Four nuts hold a server cooler onto M4 x 0.7 studs that point up from the board. Please design the nut, 120,000 a year.

A technician turns it from above with a T30 driver, unable to see the stud, to 1.36 N m. The pull is up to 665 N. It turns in a 6.4 mm hole in the cooler's base, on a washer 1 mm thick with a 6.2 mm hole. The metal under the washer is 1.3 mm thick; below that is an 8 mm bore.

The nut must never fall out, and when loose it must be able to rise 2.8 mm so that it can ride up on its stud. A split plastic ring, 0.8 mm thick with a 5.2 mm bore, will be snapped on from below to retain it. The nut may reach 6 mm below the washer's underside. Keep the head within 9 mm diameter. It must not rust.

Stainless 316, cold headed with its six-lobe socket, suits this quantity; the ring's groove is rolled, then the nut is drilled, countersunk, tapped and passivated.

The head is 8 mm across and 4.2 mm high, with a T30 socket 3.2 mm deep. A shallow dish 6.8 mm wide guides the driver in. The 6 mm shank turns freely in the washer and is 6.5 mm long, 5.5 mm below the washer. At its foot a 4.6 mm countersink finds the stud, and an outside chamfer of 0.4 mm leads the ring on.

The groove's place follows from the stack: 1 + 1.3 + 2.8 + 0.8 = 5.9 mm from the head to its lower side. It is 1 mm wide and 5.1 mm in diameter, which leaves the thinnest wall: 7.9 mm² round the M4 thread. Even if the whole 665 N passed there, the stress would be 85 MPa, well below the steel's yield. The 1.36 N m torque is still to be tested.

CAD program (CadQuery, mm):

```python
"""Captive nut. The origin lies under the head."""

import cadquery as cq

LEDGE = 1.3
HEAD_D, HEAD_H, HEAD_R, SHANK_D, SHANK_L, THREAD, PITCH = 8, 4.2, 0.2, 6, 6.5, 4, 0.7
DISH_D, DISH_DEPTH, SOCKET_DEPTH, TIP_CHAMFER = 6.8, 0.5, 3.2, 0.4
T30_A, T30_B, T30_FLUTE_R = 5.6, 4.05, 1.2
WASHER_T = 1
NECK_D, NECK_W, MOUTH_D = 5.1, 1, 4.6  # groove for the collar, and the countersink that finds the stud
COLLAR_T = 0.8
NUT_LIFT = 4 * PITCH  # a loose nut rides up on its stud by four turns
NECK_Z = -(WASHER_T + LEDGE + NUT_LIFT + COLLAR_T)


def six_lobe(depth):
    flutes = (
        cq.Workplane("XY")
        .polarArray(T30_B / 2 + T30_FLUTE_R, 0, 360, 6)
        .circle(T30_FLUTE_R)
        .extrude(depth)
    )
    return cq.Workplane("XY").circle(T30_A / 2).extrude(depth).cut(flutes).edges("|Z").fillet(0.3)


head = cq.Workplane("XY").circle(HEAD_D / 2).extrude(HEAD_H).edges("%CIRCLE").fillet(HEAD_R)
shank = (
    cq.Workplane("XY")
    .circle(SHANK_D / 2)
    .extrude(-SHANK_L)
    .faces("<Z")
    .edges()
    .chamfer(TIP_CHAMFER)  # leads the collar on
)
neck = (
    cq.Workplane("XY", origin=(0, 0, NECK_Z))
    .circle(SHANK_D / 2)
    .circle(NECK_D / 2)
    .extrude(NECK_W)
)
dish = cq.Workplane(
    obj=cq.Solid.makeCone(
        DISH_D / 2 - DISH_DEPTH, DISH_D / 2, DISH_DEPTH, pnt=cq.Vector(0, 0, HEAD_H - DISH_DEPTH)
    )
)

result = (
    head.union(shank)
    .cut(neck)
    .cut(dish)
    .cut(six_lobe(SOCKET_DEPTH).translate((0, 0, HEAD_H - SOCKET_DEPTH)))
    .faces("<Z")
    .workplane(origin=(0, 0, 0))
    .cskHole(THREAD, MOUTH_D, 90)
)
```
